Cables leave a robot's hollow column through openings in its cast wall. Each opening needs a cover that holds one cable gland.

- Column: flat pad about 73 mm square, with a round opening of 57 mm at its centre. Four M5 threads at (±27, ±27) mm from that centre, through a 9 mm wall.
- Gland: M40 × 1.5, thread 12 mm long, hexagon 46 mm across flats, centred on the opening. Its lock nut is 5 mm thick and also 46 mm across flats.
- The nut is tightened before the cover goes on, and must pass into the opening.
- Load: the tug of moving cables.
- IP54, bedded in sealant.
- Needed: 600 a year, two for each robot.

The gland's thread sets the thickness. Of its 12 mm the nut takes 5, so a plate of 5 mm leaves 2 mm of thread standing out. Mild steel of that thickness hardly bends when the cables tug.

The plate is 70 mm square, just inside the pad, and overlaps the 57 mm opening by 6.5 mm at the narrowest place, which gives the sealant a closed land. The nut is 53 mm across its corners and drops through the opening.

The gland's hole is 40.5 mm. The screws sit in the corners, where their heads stay at least 7 mm clear of the gland's hexagon.

All five holes are plain, so one laser cut makes the whole part, and tumbling rounds its edges.

The model, in FreeCAD:

```python
"""Gland plate."""

import FreeCAD as App
import Part
from FreeCAD import Vector

CLEARANCE = {3: 3.4, 4: 4.5, 5: 5.5, 6: 6.6, 8: 9, 10: 11, 12: 13.5, 16: 18}


def grid(x, y, centre=(0, 0)):
    return tuple((centre[0] + i * x / 2, centre[1] + j * y / 2) for i, j in ((1, 1), (-1, 1), (-1, -1), (1, -1)))


AXIS = ((0, 0),)
GLAND_PLATE = 70
GLAND_PLATE_T = 5
GLAND_SCREWS = (5, grid(54, 54))  # size, points
GLAND = (40, 1.5, 29, 46, 28)


def drill(points, d, t):
    """Cutters for like holes through a plate of thickness t."""
    return [Part.makeCylinder(d / 2, t + 1, Vector(x, y, -0.5)) for x, y in points]


plate = Part.makeBox(GLAND_PLATE, GLAND_PLATE, GLAND_PLATE_T, Vector(-GLAND_PLATE / 2, -GLAND_PLATE / 2, 0))
corners = [e for e in plate.Edges if e.BoundBox.ZLength > GLAND_PLATE_T / 2]
plate = plate.makeFillet(5, corners)

m, points = GLAND_SCREWS
holes = drill(points, CLEARANCE[m], GLAND_PLATE_T) + drill(AXIS, GLAND[0] + 0.5, GLAND_PLATE_T)

result = plate.cut(holes)
Part.show(result)
```
